- Purpose: holds the rubber of a suspension joint and anchors it in the eye of a link. The link's body, of PA6-GF30, is moulded round it afterwards.
- Inside: rubber is bonded to the bore, round a 20 mm core. It needs a wall of 3 to 3.5 mm and is cured at up to 175 °C.
- Outside: the eye is 21 mm wide. From the bolt's axis it reaches 22 mm at its outward 45° flats, 22.4 mm at the nose and 24.5 mm at the sides. Towards the waist, a pocket in the body begins 22 mm from the axis.
- The body needs 4 mm of wall at the eye's outer faces, and no thick lumps.
- Both rims stay open, and later moulds seal on them.
- Loads: 2.8 kN across the axis, 770 N along it, 10 N·m of twist.
- Salt water, -40 to 80 °C. Yearly need: 1,200,000.

A plain round tube would leave 9 mm of nylon at the sides of the eye and little but friction to stop it sliding out. I therefore give the sleeve three ribs that follow the eye's outline 4 mm inside it. They thin the body's wall and lock against push and twist. Their flanks have about 414 mm² each, so 770 N gives 0.6 MPa. Towards the waist they stop at 20.5 mm, short of the pocket.

PA6-GF30 doesn't rust, stands the cure and shrinks like the body. It is injection moulded: two halves form the ribs and two cores the bore. The ribs are 2.2 mm thick at the root with 2° of draft, close to the barrel's wall of about 2.3 mm.

The bore is 26.4 mm at the rims, with 0.5° of draft from the middle. At 21.5 mm long, the rims stand 0.25 mm proud of the eye, where a mould can close on them. Their inner edges are rounded to 1.2 mm, which gives the core room to tilt.

CAD program (FreeCAD, mm):

```python
"""Outer sleeve."""

from math import hypot, radians, sqrt, tan

import FreeCAD as App
import Part
from FreeCAD import Vector

CENTRES = 63  # between the bolt axes
WIDTH = 21  # of eye and waist
EYE_FLATS = 44
NOSE_R, LOBE_R, WAIST_R = 21, 16, 22
OUTER_D, OUTER_BORE, OUTER_L, BORE_DRAFT = 31, 26.4, 21.5, 0.5
RIM_R, RIM_INNER_R = 0.8, 1.2
RIBS, RIB_PITCH, RIB_ROOT, RIB_DRAFT = 3, 5.5, 2.2, 2
RIB_COVER, RIB_REACH, RIB_CORNER_R, RIB_R = 4, 20.5, 1.5, 0.6
EYE_X = CENTRES / 2


def is_upright(edge):
    return abs(edge.tangentAt(edge.FirstParameter).z) > 0.99


def round_corners(shape, x, radius):
    """Fillet the upright edges that stand at x."""
    edges = [
        e
        for e in shape.Edges
        if is_upright(e) and all(abs(v.X - x) < 0.01 for v in e.Vertexes)
    ]
    return shape.makeFillet(radius, edges)


def rib_outline():
    """Inside the eye's outline, about the bolt's axis, and cut off short of the pocket."""
    waist = WIDTH / 2 - RIB_COVER
    corner = (EYE_FLATS - 2 * RIB_COVER) / sqrt(2)
    side = [(-EYE_X, waist), (waist - corner, waist), (0, corner)]
    pocket = Part.makeBox(
        EYE_X,
        2 * WIDTH,
        4 * OUTER_L,
        Vector(-RIB_REACH - EYE_X, -WIDTH, -2 * OUTER_L),
    )
    outline = side + [(corner, 0)] + [(x, -y) for x, y in reversed(side)]
    points = [Vector(x, y, -OUTER_L) for x, y in outline]
    face = Part.Face(Part.makePolygon(points + points[:1]))
    body = face.extrude(Vector(0, 0, 2 * OUTER_L))
    body = round_corners(body, waist - corner, WAIST_R + RIB_COVER)
    body = round_corners(body, 0, LOBE_R - RIB_COVER)
    body = round_corners(body, corner, NOSE_R - RIB_COVER)
    body = body.cut(pocket)
    return round_corners(body, -RIB_REACH, RIB_CORNER_R)


def circles(shape, radius):
    return [
        e
        for e in shape.Edges
        if isinstance(e.Curve, Part.Circle) and abs(e.Curve.Radius - radius) < 0.01
    ]


root, end = OUTER_D / 2, OUTER_L / 2
middle = OUTER_BORE / 2 - end * tan(radians(BORE_DRAFT))
tip = RIB_REACH + RIB_COVER
tip_half = RIB_ROOT / 2 - (tip - root) * tan(radians(RIB_DRAFT))

section = [(middle, 0), (OUTER_BORE / 2, end), (root, end)]
for i in range(RIBS):
    z = ((RIBS - 1) / 2 - i) * RIB_PITCH
    section += [
        (root, z + RIB_ROOT / 2),
        (tip, z + tip_half),
        (tip, z - tip_half),
        (root, z - RIB_ROOT / 2),
    ]
section += [(root, -end), (OUTER_BORE / 2, -end)]

points = [Vector(r, 0, z) for r, z in section]
profile = Part.Face(Part.makePolygon(points + points[:1]))
sleeve = profile.revolve(Vector(0, 0, 0), Vector(0, 0, 1), 360)

# roots of the ribs, then the rims
sleeve = sleeve.makeFillet(
    RIB_R,
    [e for e in circles(sleeve, root) if abs(e.Curve.Center.z) < end - RIM_R],
)
sleeve = sleeve.makeFillet(RIM_INNER_R, circles(sleeve, OUTER_BORE / 2))
sleeve = sleeve.makeFillet(
    RIM_R,
    [e for e in circles(sleeve, root) if abs(e.Curve.Center.z) > end - RIM_R],
)

# ribs trimmed to the outline, with their outer edges rounded
sleeve = sleeve.common(rib_outline())
result = sleeve.makeFillet(
    RIB_R,
    [
        e
        for e in sleeve.Edges
        if not is_upright(e)
        and min(hypot(v.X, v.Y) for v in e.Vertexes) > root + 2 * RIB_R
    ],
)
Part.show(result)
```
